A 300 g classroom robot measures its path by counting wheel turns, so its tyres must grip a printed mat and keep their size. Design the tyre.

The hub's rim is 24.4 mm across and 8 mm wide, with a ridge 2 mm wide and 0.8 mm high round its middle. Fitted, the tyre should measure 30.5 mm across, the figure the controller uses. The wheel turns in a housing with 16.6 mm of radius above the axle and a floor slot 10.6 mm wide.

Each tyre carries about 1.1 N in normal driving and 50 N when a child leans on the robot. It climbs mat edges of 2 mm. It must go on by hand without glue, and stay on. Quantity: 6,000 a year.

Grip on a smooth mat asks for soft rubber, so the tyre is press-moulded in natural rubber.

It is moulded with a 23.8 mm bore and 30 mm outside. On the 24.4 mm rim it stretches by 2.5 percent, which holds it without glue. Rubber keeps its volume, so the outside grows to 30.5 mm.

A groove 2 mm wide and 0.8 mm deep takes the hub's ridge and stops the tyre walking sideways. Passing over the ridge stretches it to 26 mm, or 9 percent, which can be done by hand.

Each side has 24 notches, 1 mm wide, 0.5 mm deep and 3 mm long, to bite on mat edges. The two sides are staggered by half a pitch, and a plain band 2 mm wide stays between them, so the wheel rolls evenly. The tread's edges are rounded by 0.8 mm.

The mould parts at the tread's middle, and the tyre is stripped off the core.

The part in build123d (millimetres):

```python
"""Tyre."""

from build123d import *

LEAD_IN = 0.3
WHEEL_D = 30
WHEEL_W = 8
RIM_D = 24.4
RIDGE_HIGH = 0.8
RIDGE_W = 2
TREADS, TREAD_W, TREAD_DEEP, TREAD_LONG, TYRE_EDGE, TYRE_STRETCH = 24, 1, 0.5, 3, 0.8, 0.6

# It is stretched over the hub's ridge; the treads of its two sides are staggered
inner, outer, half = (RIM_D - TYRE_STRETCH) / 2, WHEEL_D / 2, WHEEL_W / 2
with BuildPart() as tyre:
    with BuildSketch(Plane.XZ) as section:
        Polygon((inner, -half), (outer, -half), (outer, half), (inner, half), (inner, RIDGE_W / 2), (inner + RIDGE_HIGH, RIDGE_W / 2 - LEAD_IN),
                (inner + RIDGE_HIGH, LEAD_IN - RIDGE_W / 2), (inner, -RIDGE_W / 2), align=None)
        fillet(section.vertices().group_by(Axis.X)[-1], TYRE_EDGE)
    revolve(axis=Axis.Z)
    for side, start in ((1, 0), (-1, 180 / TREADS)):
        with Locations((0, 0, side * half)):
            with PolarLocations(outer, TREADS, start):
                Box(2 * TREAD_DEEP, TREAD_W, 2 * TREAD_LONG, mode=Mode.SUBTRACT)

result = tyre.part
```
